We need the sheet for a servo motor's stator stack, 80 mm long. The stack is also the motor's frame: it is welded along its flats and clamped between two housings.

The six-pole rotor inside is 88.8 mm across and turns at up to 3,000 rpm, so the flux alternates at 150 Hz. The winding has 36 coil sides, each of 32 wires of 1 mm, in liners 0.25 mm thick.

From the centre, four M5 bolts pass on a 122 mm square, and two 5 mm pins at (68, 45) and (−68, −45). Two 3 mm pins sit on a 135.4 mm circle at 135° and 315°. The finished outside is 150 mm square with 24 mm corners, including 0.3 mm of filler. The yearly need is 240,000 sheets.

At 240,000 sheets a year a progressive die is the clear choice. I take M400-50A, 0.5 mm thick, with a coat that can be welded.

The bore is 90 mm, which leaves 0.6 mm around the rotor. Each of the 36 slots widens outward, so the teeth stay parallel at about 4.2 mm. A tooth gathers the flux of a 7.85 mm pitch at the bore, so it carries about 1.9 times the gap's density. A wider slot would saturate it sooner.

The slot has about 75 mm² for 25 mm² of bare copper, its liner and the room needed to insert the coils. Its mouth is 2.2 mm wide. Behind the slots, 13.2 mm of yoke remains at the flats.

Bolt and pin holes lie outside the slots, toward the corners and edges. The blank is 149.4 mm square, so the filler ends flush with the housings.

The model, in CadQuery:

```python
"""Lamination."""

import cadquery as cq

SQUARE = 150
CORNER_R = 24
TIE_SQUARE = 122
TIE_HOLE = 5.5
PIN_HOLE = 5.1
PIN_AT = [(68, 45), (-68, -45)]
SHEET = 0.5
FILLER_T = 0.3  # seals and smooths the sheets' edges under the paint, flush with both housings
BORE_D = 90
SLOTS = 36
MOUTH_W, MOUTH_R = 2.2, 46  # slot opening
SLOT_IN_R, SLOT_IN_W, SLOT_OUT_R, SLOT_OUT_W = 46.8, 4, 58.5, 6  # between parallel teeth
RING_PIN_HOLE = 3.1
RING_PIN_PCD = 135.4


def slot_punch():
    """One stator slot on the x axis, with its mouth and a round bottom."""
    slope = (SLOT_OUT_W - SLOT_IN_W) / 2 / (SLOT_OUT_R - SLOT_IN_R)
    end = SLOT_OUT_R + SLOT_OUT_W / 2
    near, far = (SLOT_IN_W / 2 + slope * (r - SLOT_IN_R) for r in (SLOT_IN_R, end))
    return (
        cq.Workplane("XY")
        .polyline([
            (MOUTH_R - 2, -MOUTH_W / 2),
            (MOUTH_R, -MOUTH_W / 2),
            (SLOT_IN_R, -near),
            (end, -far),
            (end, far),
            (SLOT_IN_R, near),
            (MOUTH_R, MOUTH_W / 2),
            (MOUTH_R - 2, MOUTH_W / 2),
        ])
        .close()
        .extrude(SHEET)
        .faces(">X")
        .edges("|Z")
        .fillet(SLOT_OUT_W / 2 - 0.5)
    )


punch = slot_punch().val()
slots = cq.Workplane("XY").polarArray(0, 0, 360, SLOTS).eachpoint(lambda loc: punch.moved(loc))

sheet = (
    cq.Workplane("XY")
    .box(SQUARE - 2 * FILLER_T, SQUARE - 2 * FILLER_T, SHEET, centered=(True, True, False))
    .edges("|Z")
    .fillet(CORNER_R - FILLER_T)
    .faces(">Z")
    .workplane()
    .hole(BORE_D)
    .rarray(TIE_SQUARE, TIE_SQUARE, 2, 2)
    .hole(TIE_HOLE)
    .pushPoints(PIN_AT)
    .hole(PIN_HOLE)
    .polarArray(RING_PIN_PCD / 2, 135, 360, 2)
    .hole(RING_PIN_HOLE)
    .cut(slots)
)

result = sheet
```
